The shoulder of our toy robot shows a screw recess and a bare ball. Cover both with a rounded hood in a contrasting colour that turns with the arm.

Origin: shoulder axis at the arm's seam; outward positive.
- Arm: outside the seam half a ball of 12.5 mm radius, its outermost point at +12.1; inside the seam a drum of nearly that radius, up to the flange. The ball's recess is 4.8 mm wide at the floor, widening slightly outward; the screw head inside ends at +5.4.
- Arm shaft: hangs down, 13 mm wide front to back and 7 mm each way from the seam.
- Elbow block: starts 17.2 mm below the axis and reaches 8.6 mm each way from the seam there.
- Shoulder flange: turns with the arm; outer face at −11.2, 26 mm across, with a tab 10 mm wide reaching 18.3 above the axis. The trunk is 1.5 mm further in.

It is fitted once the arm is screwed on, from outside, straight along the axis. Children will pull at it, so nothing may come off. 200,000 a year.

A visible part in its own colour, gripped by small hands, suits ABS coloured through. It is injection moulded and drawn along the shoulder axis, the way it is also fitted.

The hood is a full dome with a 1.6 mm wall, 31.6 mm front to back, with its crown at +16.4. Its inner edge stops 0.05 mm from the shoulder flange, whose tab backs the edge at the top. The lower hem sweeps upward toward the outside, so shaft and elbow block come out freely. A notch 14.6 mm wide lets the inner edge slide past the 13 mm shaft.

The hem runs from 10 mm below the axis at the crown to 12 mm at the seam. Lower than that the ball is no wider than the shaft that leaves it, so none of it shows beside the shaft. A hem that climbed to 3 mm below the axis at the ball's tip and 6.6 mm at the seam would leave the ball bare from there down, and cut into the root of the post. From the seam outward the hem clears the shaft by about 1 mm and the elbow block by 5 mm.

One central post does the locating. It is 4.8 mm thick, fits the arm's screw recess closely, and ends at +7, so it never touches the screw. Cement holds it there, and the screw disappears behind it. A 2.4 mm core in the post thins its root, which would otherwise leave a sink mark in the crown.

The post alone would be too weak for a child who pulls at the hood's edge. The 90 N pull of EN 71-1, 15.8 mm off the axis, would bend its root with 1.42 N m: about 130 MPa, where ABS yields near 40. So six ribs inside run from the post to the hood's wall, two level and four at 45°; none points straight down, where the shaft hangs. They start at the seam and run outward into the dome, so that they draw along the axis. They are 0.7 mm thick at the seam and, by their draft, 1 mm at the crown, under two thirds of the wall, to keep sink marks down.

The ribs' edges follow the ball, 17 mm each, and are cemented to it, with 14 mm² of cement a rib. A thin rib holds only in its own plane, so a slanting pull is the worst. There the hood's edge lies up to 18 mm off the axis, which makes 1.62 N m, and the two ribs in line with the pull take three quarters of it: 1215 N mm / (28 mm² × 12.5 mm) is about 3.5 MPa, where cemented ABS holds 5 or more. With only the four ribs at 45°, those two would take it all, at 4.6 MPa, and a share of the straight pull besides. The post is left little more than the straight pull, 6 MPa. A 90 N pull at the edge of the first mouldings must prove the joint.

The part in FreeCAD (millimetres):

```python
"""Shoulder cap. A hood over the ball; its post plugs the ball's screw recess, and its ribs are cemented to the ball."""

import math
import FreeCAD as App
import Part
from FreeCAD import Vector

SHARP, SOFT = 0, None  # an outline's corner: a crease, or a flowing curve
WALL = 1.6
DRAFT = 1.5
CORE_DRAFT = 0.6
BIG_RECESS = 4.8  # for the screw that holds the arm on
HUB_FACE_X = -11.2
CAP_HALF, CAP_LOW, CAP_HIGH, CAP_TIP = 15.8, -17.4, 16.3, 16.4
CAP_HEM = [(18, -9.8), (9, -10.9), (0, -12), (-5.4, -12.9), (-9, -15.2), (-10, -20)]  # x, z; low enough to cover the ball
ARM_BALL_D = 25
HOOD_RIB_T, HOOD_RIBS = 0.7, (0, 45, 135, 180, 225, 315)  # thickness at the seam; angles about the axis, none over the arm's shaft


def tan(degrees):
    return math.tan(math.radians(degrees))


def mitres(outline):
    """How each corner moves when all sides move inward by 1."""
    points = [Vector(p[0], p[1], 0) for p in outline]
    sides = [b - a for a, b in zip(points, points[1:] + points[:1])]
    hand = math.copysign(1, sum(p.cross(s).z for p, s in zip(points, sides)))
    inward = [Vector(-s.y, s.x, 0).normalize() * hand for s in sides]
    return [(a + b) * (1 / max(1 + a.dot(b), 0.3)) for a, b in zip(inward[-1:] + inward, inward)]


def inset(outline, amounts):
    """The outline moved inward, by one amount for each corner."""
    return [(p[0] + m.x * d, p[1] + m.y * d, *p[2:]) for p, m, d in zip(outline, mitres(outline), amounts)]


def prism(y0, y1, z0, z1, start, end, draft=DRAFT):
    """A rectangle, true at start, drawn along x to end and narrowing by the draft."""
    wires = []
    for x, by in ((start, 0), (end, abs(end - start) * tan(draft))):
        a, b, c, d = y0 + by, y1 - by, z0 + by, z1 - by
        wires.append(Part.makePolygon([Vector(x, a, c), Vector(x, b, c), Vector(x, b, d), Vector(x, a, d), Vector(x, a, c)]))
    return Part.makeLoft(wires, True, True)


def cone(d, tip, root, draft=CORE_DRAFT):
    """A boss or a cored hole on the x axis: d across at its tip, growing by the draft toward its root."""
    length = abs(root - tip)
    return Part.makeCone(d / 2, d / 2 + length * tan(draft), length, Vector(tip, 0, 0), Vector(math.copysign(1, root - tip), 0, 0))


def flowing(points, corners):
    """A closed wire that creases at the SHARP points and flows past the others. The first point is SHARP."""
    edges, poles = [], [points[0]]
    for at, corner in zip(points[1:] + points[:1], corners[1:] + corners[:1]):
        poles.append(at)
        if corner == SHARP:
            spans = len(poles) - 2
            if spans:
                curve = Part.BSplineCurve()
                curve.buildFromPolesMultsKnots(poles, [3] + [1] * (spans - 1) + [3], [i / spans for i in range(spans + 1)], False, 2)
                edges.append(curve.toShape())
            else:
                edges.append(Part.makeLine(*poles))
            poles = [at]
    return Part.Wire(edges)


def spread(rows, count):
    """Rows at even steps, on curves that pass through the given ones and never overshoot them."""
    steps = [math.hypot(b[0] - a[0], max(abs(v - u) for u, v in zip(a[1:], b[1:]))) for a, b in zip(rows, rows[1:])]
    rates = [[(v - u) / h for u, v in zip(a, b)] for a, b, h in zip(rows, rows[1:], steps)]
    slopes = [rates[0], *([2 * p * q / (p + q) if p * q > 0 else 0 for p, q in zip(a, b)] for a, b in zip(rates, rates[1:])), rates[-1]]
    out = []
    for i in range(count):
        s, k = i * sum(steps) / (count - 1), 0
        while k < len(steps) - 1 and s > steps[k]:
            s, k = s - steps[k], k + 1
        t, h = s / steps[k], steps[k]
        out.append([(1 + 2 * t) * (1 - t) ** 2 * a + t * (1 - t) ** 2 * h * p + t * t * (3 - 2 * t) * b + t * t * (t - 1) * h * q for a, b, p, q in zip(rows[k], rows[k + 1], slopes[k], slopes[k + 1])])
    return out


def sculpt(rows, section, wall=0.0, count=14):
    """A smooth solid along x through rows of (depth, the section's sizes); with wall, the room inside it."""
    rows = spread(rows, count)
    rings, wires = [section(*row[1:]) for row in rows], []
    for k, ring in enumerate(rings):
        a, b = max(k - 1, 0), min(k + 1, count - 1)
        slopes = [Vector(q[0] - p[0], q[1] - p[1], 0).dot(m.normalize()) / (rows[b][0] - rows[a][0]) for p, q, m in zip(rings[a], rings[b], mitres(ring))]
        ring = inset(ring, [wall * min(math.hypot(1, slope), 2.6) for slope in slopes])
        wires.append(flowing([Vector(rows[k][0], p[0], p[1]) for p in ring], [p[2] for p in ring]))
    return Part.makeLoft(wires, True, False, False, 8)


def quadrant(degrees, full):
    """A point of a unit outline that is a circle at fullness 2 and nearly square at 6."""
    c, s = math.cos(math.radians(degrees)), math.sin(math.radians(degrees))
    radius = (abs(c) ** full + abs(s) ** full) ** (-1 / full)
    return radius * c, radius * s


def oval(half, low, high, mid, full):
    """A full oval, widest at mid; full is (below, above)."""
    ring = []
    for degrees in range(0, 360, 12):
        c, s = quadrant(degrees, full[degrees < 180])
        rise = s * (high - mid if degrees < 180 else mid - low)
        ring.append((c * half, mid + rise, SOFT if degrees % 180 else SHARP))
    return ring


def dome(half, low, high, mid, full, start, end, swell, wall=0.0, past=0.0):
    """An oval at start that closes to a crown at end, as full as swell; it runs on behind start by past."""
    way, depth, lean, rows = math.copysign(1, end - start), abs(end - start) - wall, 0.04, []
    for c, s in [(1, -past / depth)] * bool(past) + [quadrant(degrees, swell) for degrees in range(0, 85, 7)]:
        f = c * (1 - lean * s)
        rows.append((start + way * depth * s, (half - wall) * f, mid + (low + wall - mid) * f, mid + (high - wall - mid) * f))
    return sculpt(rows, lambda *sizes: oval(*sizes, mid, full), wall=0.0)


def hood(wall, past):
    return dome(CAP_HALF, CAP_LOW, CAP_HIGH, 0, (2.6, 2.4), HUB_FACE_X + 0.05, CAP_TIP, 2.9, wall, past)


hem = [(*CAP_HEM[0], SHARP), *((*p, SOFT) for p in CAP_HEM[1:-1]), (*CAP_HEM[-1], SHARP), (CAP_HEM[0][0], CAP_HEM[-1][1], SHARP)]

# from inside the post's wall outward; their edges follow the ball
ball = Part.makeSphere(ARM_BALL_D / 2 + 0.05, Vector(-0.4, 0, 0))
rib = prism(1.8, 20, -HOOD_RIB_T / 2, HOOD_RIB_T / 2, 0, CAP_TIP, -CORE_DRAFT)
ribs = [rib.rotated(Vector(0, 0, 0), Vector(1, 0, 0), angle).cut(ball) for angle in HOOD_RIBS]

hollow = hood(WALL, 2)
hollow = hollow.cut(cone(BIG_RECESS - 0.02, 7, 20))
for rib in ribs:
    hollow = hollow.cut(rib)

cap = hood(0, 0)
cap = cap.cut(hollow)
cap = cap.cut(Part.Face(flowing([Vector(x, -25, z) for x, z, _ in hem], [p[2] for p in hem])).extrude(Vector(0, 50, 0)))
cap = cap.cut(prism(-7.3, 7.3, -25, -10, HUB_FACE_X - 1, 0))  # it slides on past the arm's shaft
cap = cap.cut(cone(2.4, CAP_TIP - 2.2, 6))

result = cap
Part.show(result)
```
